Beside its left pod a suction pool cleaner needs a light side scoop that draws water in low over a wider strip of floor, and gives way when it meets a step. It hangs from two clips, 15 mm wide and 69 mm apart between centres, on a hinge line 30 mm above the floor; each clip is a saddle for a 4 mm bar, with barbs that leave a mouth of 2.7 mm. From drooping 15° it must lift by 25°. The pod's face lies 3.5 mm inside the hinge line, and there are 95 mm of free width outside it. It lives in chlorinated water and sun, and 20,000 are needed a year.

Because it has to yield at steps and press past the clips' barbs, the scoop is one soft piece, moulded in TPU. The bars that the clips hold are part of it: 4 mm rounds that squeeze through the 2.7 mm mouth and spring back.

In plan it is half an oval, about 184 mm along the hinge and 74.5 mm outward. At a droop of 15° its tip hangs 11 mm off the floor, low enough to guide the stream and clear of the tiles.

The roof is 2 mm thick. Under it a bevelled rim stands about 5.5 mm deep near the hinge and runs out toward the tip, so the edge that meets a step is the thinnest and slides up.

Notches 16 mm wide make room for the clips, with 0.5 mm at each side. They weaken the hinge edge, so a bead 1.6 mm wide and 0.6 mm high runs along it and round both notches.

CAD program (build123d, mm):

```python
"""Left wing, drawn level, without its droop. The x axis is the hinge line, 30 mm above the floor, with the clips at x = -50 and 19; -y is outward and -x the front."""

import functools
import math
from build123d import *

DRAFT = 0.7
WING_LUGS = (-50, 19)
LUG_WIDTH = 15
WING_X = -26
WING_BAR = 4
NOTCH = 4.25
WING_BEAD = (1.6, 0.6)  # along the hinge and round the notches: wide and high
WING = [(92, -2), (82, 18), (69, 37), (52, 53), (28.5, 68.5), (0, 74.5)]  # half of the rim
WING_RIM = Plane((0, 0, -5.5), x_dir=(1, 0, 0), z_dir=(0, -math.sin(math.radians(4.2)), math.cos(math.radians(4.2))))


def rect(x0, y0, x1, y1, radius=0):
    return [(x0, y0, radius), (x1, y0, radius), (x1, y1, radius), (x0, y1, radius)]


def outline(corners, inset=0.0):
    """A sketch through corners (x, y, radius), drawn in by inset."""
    points = [Vector(c[0], c[1]) for c in corners]
    hand = math.copysign(1, sum(a.cross(b).Z for a, b in zip(points, points[1:] + points[:1])))
    turns = []
    for k, corner in enumerate(corners):
        come, go = (points[k] - points[k - 1]).normalized(), (points[(k + 1) % len(points)] - points[k]).normalized()
        turn = math.atan2(come.cross(go).Z, come.dot(go))
        tip = points[k] + Vector(0, 0, hand).cross(come + go) * (inset / (1 + come.dot(go)))
        radius = max(corner[2] - inset * hand * math.copysign(1, turn), 0.2) if corner[2:] and corner[2] else 0
        leg = radius * math.tan(abs(turn) / 2)
        turns.append((tip - come * leg, tip + (go - come).normalized() * (radius / math.cos(turn / 2) - radius), tip + go * leg) if radius else (tip,))
    edges = []
    for k, turn in enumerate(turns):
        edges += [Edge.make_three_point_arc(*turn)] if len(turn) == 3 else []
        edges.append(Edge.make_line(turn[-1], turns[(k + 1) % len(turns)][0]))
    return Face(Wire(edges))


def slope(height, draft=DRAFT):
    return abs(height) * math.tan(math.radians(draft))


def block(corners, z0, z1, inset=0.0, draft=DRAFT, edge=0, plane=Plane.XY):
    """An outline raised from z0 to z1, narrowing by its draft; edge rounds the far end."""
    solid = Solid.make_loft([(Pos(0, 0, z) * outline(corners, inset + slope(z - z0, draft))).outer_wire() for z in (z0, z1)], ruled=True)
    if edge:
        solid = solid.fillet(edge, solid.faces().sort_by(Axis.Z)[-1 if z1 > z0 else 0].edges())
    return plane.location * solid


def post(at, d, z0, z1, draft=DRAFT, edge=0, plane=Plane.XY):
    """A round boss or core pin, d across at z0, narrowing toward z1."""
    seat = Plane((at[0], at[1], z0), x_dir=(1, 0, 0), z_dir=(0, 0, z1 - z0))
    height = abs(z1 - z0)
    solid = Solid.make_cone(d / 2, d / 2 - slope(height, draft), height, seat) if draft else Solid.make_cylinder(d / 2, height, seat)
    if edge:
        solid = solid.fillet(edge, solid.faces().sort_by(Axis.Z)[-1 if z1 > z0 else 0].edges())
    return plane.location * solid


def cut(*tools):
    """Takes the tools out of the part that is being built."""
    add(list(tools), mode=Mode.SUBTRACT)


def drawn_in(points, inset):
    """The points of a smooth, anticlockwise outline, moved inward."""
    points = [Vector(*p) for p in points]
    ways = [((points[(k + 1) % len(points)] - p).normalized() + (p - points[k - 1]).normalized()).normalized() for k, p in enumerate(points)]
    return [p + Vector(0, 0, inset).cross(way) for p, way in zip(points, ways)]


def wing_plan(inset, z):
    """The half oval of a wing, y outward from the hinge."""
    rim = drawn_in([*WING, *((-x, y) for x, y in WING[-2::-1]), (-100, -20), (100, -20)], inset)[:-2]
    rim = [Vector(p.X + WING_X, p.Y, z) for p in rim]
    back = [Vector(p.X, -12, z) for p in (rim[-1], rim[0])]
    return Face(Wire([Edge.make_spline(rim, parameters=list(range(len(rim)))), *(Edge.make_line(a, b) for a, b in zip([rim[-1], *back], [*back, rim[0]]))]))


@functools.cache
def make_right_wing():
    """The side scoop: a soft, shallow hood with a bevelled rim, which draws the stream in low over a wide strip of floor, and rides up over steps."""
    r, (wide, high) = WING_BAR / 2, WING_BEAD
    with BuildPart() as wing:
        with BuildPart(mode=Mode.PRIVATE) as hood:
            loft([wing_plan(0.8, 0), wing_plan(7.8, 9)], ruled=True)
            extrude(wing_plan(0, 0), amount=1.2, dir=(0, 0, 1))
        add(WING_RIM.location * hood.part)
        split(bisect_by=Plane.XY.offset(r), keep=Keep.BOTTOM)
        with BuildPart(mode=Mode.PRIVATE) as room:
            loft([wing_plan(2.6, -1), wing_plan(10.4, 9)], ruled=True)
        cut((WING_RIM.location * room.part) & block(rect(-130, 0.5, 80, 90), -12, 0, draft=-1))
        cut(block([(-20, -12), (-r - 0.35, -12), (-r, r, r - 0.1), (5, r + 0.001), (5, 9), (-20, 9)], -130, 80, draft=0, plane=Plane.YZ))
        # A bead runs along the hinge and round both notches
        ends, half, deep = WING[0][0] - 7, LUG_WIDTH / 2 + 0.8, NOTCH + 0.4
        inner = [(WING_X - ends, 0), *(c for x in WING_LUGS for c in ((x - half, 0), (x - half, deep), (x + half, deep), (x + half, 0))), (WING_X + ends, 0)]
        outer = [(WING_X - ends, wide), *(c for x in WING_LUGS for c in ((x - half - wide, wide, 1), (x - half - wide, deep + wide, 2), (x + half + wide, deep + wide, 2), (x + half + wide, wide, 1))),
                 (WING_X + ends, wide)]
        add(block(inner + outer[::-1], r - 0.2, r + high, draft=10))
        for x in WING_LUGS:
            cut(block(rect(x - LUG_WIDTH / 2 - 0.5, -6, x + LUG_WIDTH / 2 + 0.5, NOTCH), -12, 5, draft=0))
            add(post((0, 0), WING_BAR - 0.02, x - LUG_WIDTH / 2 - 0.5, x + LUG_WIDTH / 2 + 0.5, draft=0, plane=Plane.YZ))
    return wing.part


@functools.cache
def make_left_wing():
    with BuildPart() as wing:
        add(make_right_wing().mirror(Plane.XZ))
    return wing.part


result = make_left_wing()
```
